This lid closes the water housing round a pair of leg motors and takes the two hoses.

Measure from the housing's open end. Its opening is a figure eight: two arcs of 18.5 mm radius about the motor axes, which are 36 mm apart, joined by hollow arcs of 33 mm radius centred 48.5 mm to either side. The wall round it is 3 mm of aluminium. The motors, 30 mm in diameter, pass through the lid, and their encoders begin 8 mm beyond the open end.

The hoses fit on straight M5 barbs, whose hexagons must be reached by a socket between the motors. Inside, a flow divider reaches 6 mm to either side of the middle, and inlet and outlet must lie on opposite sides of it. It begins 4.25 mm in.

Coolant: water and glycol, 65 °C, 1 bar. Quantity: eight a year.

Besides the hose threads, three joints must be tight here: the rim and two motor cases. I seal all of them with flexible epoxy and shape the lid to give it long, even gaps.

A spigot plugs 4 mm into the housing, 0.2 mm smaller all round than the opening. The motor bores are 30.4 mm, which leaves the same 0.2 mm, and run through the full 10 mm of flange and spigot. Their inner ends are widened by 0.5 mm, so that the cases find their way in.

The flange is 6 mm thick and follows the outside of the housing. It ends 2 mm before the encoders. The two M5 ports stand 12 mm to either side of the middle, so their edges clear the divider by 3.5 mm.

I mill it from 6061 and anodise it. It then expands with a housing of the same metal, and a few pieces a year need no tooling.

The part in CadQuery (millimetres):

```python
"""Jacket lid. Its spigot is bonded in the jacket."""

import math
import cadquery as cq

LEAD_IN = 0.5
MOTOR_D = 30
TWIN = 36
JACKET_R = 21.5
JACKET_ROOM = 18.5
JACKET_LID = 6
JACKET_WAIST = 48.5
JACKET_PORTS = [(-12, 0), (12, 0)]
JACKET_LAP = 4
BOND_LINE = 0.2  # flexible epoxy seals jacket and lid, and a swing of 60 K strains it by a tenth; the coolant, water and glycol with a rust inhibitor, wets the motors' cases


def polar(radius, angle, centre=(0, 0)):
    return centre[0] + radius * math.cos(math.radians(angle)), centre[1] + radius * math.sin(math.radians(angle))


def figure_eight(r, z):
    """An outline at height z: arcs of radius r round the twins, hollow arcs at the waist, and their tangents."""
    hollow = JACKET_R + 30 - r
    way = math.degrees(math.atan2(TWIN / 2, JACKET_WAIST) - math.acos((r + hollow) / math.hypot(JACKET_WAIST, TWIN / 2)))
    px, py = polar(r, way, (0, -TWIN / 2))
    qx, qy = polar(-hollow, way, (JACKET_WAIST, 0))
    waist = JACKET_WAIST - hollow
    end = TWIN / 2 + r
    return (
        cq.Workplane("XY", origin=(0, 0, z))
        .moveTo(px, py)
        .lineTo(qx, qy)
        .threePointArc((waist, 0), (qx, -qy))
        .lineTo(px, -py)
        .threePointArc((0, end), (-px, -py))
        .lineTo(-qx, -qy)
        .threePointArc((-waist, 0), (-qx, qy))
        .lineTo(-px, py)
        .threePointArc((0, -end), (px, py))
        .close()
    )


TWIN_SPOTS = [(0, -TWIN / 2), (0, TWIN / 2)]
BORE_D = MOTOR_D + 2 * BOND_LINE

lid = figure_eight(JACKET_R, -JACKET_LID).extrude(JACKET_LID)
lid = lid.union(figure_eight(JACKET_ROOM - BOND_LINE, 0).extrude(JACKET_LAP))
lid = (
    lid.faces(">Z")
    .workplane(origin=(0, 0, JACKET_LAP))
    .pushPoints(TWIN_SPOTS)
    .cskHole(BORE_D, BORE_D + 2 * LEAD_IN, 90)
)
lid = (
    lid.faces(">Z")
    .workplane(origin=(0, 0, JACKET_LAP))
    .pushPoints(JACKET_PORTS)
    .hole(5)
)

result = lid
```
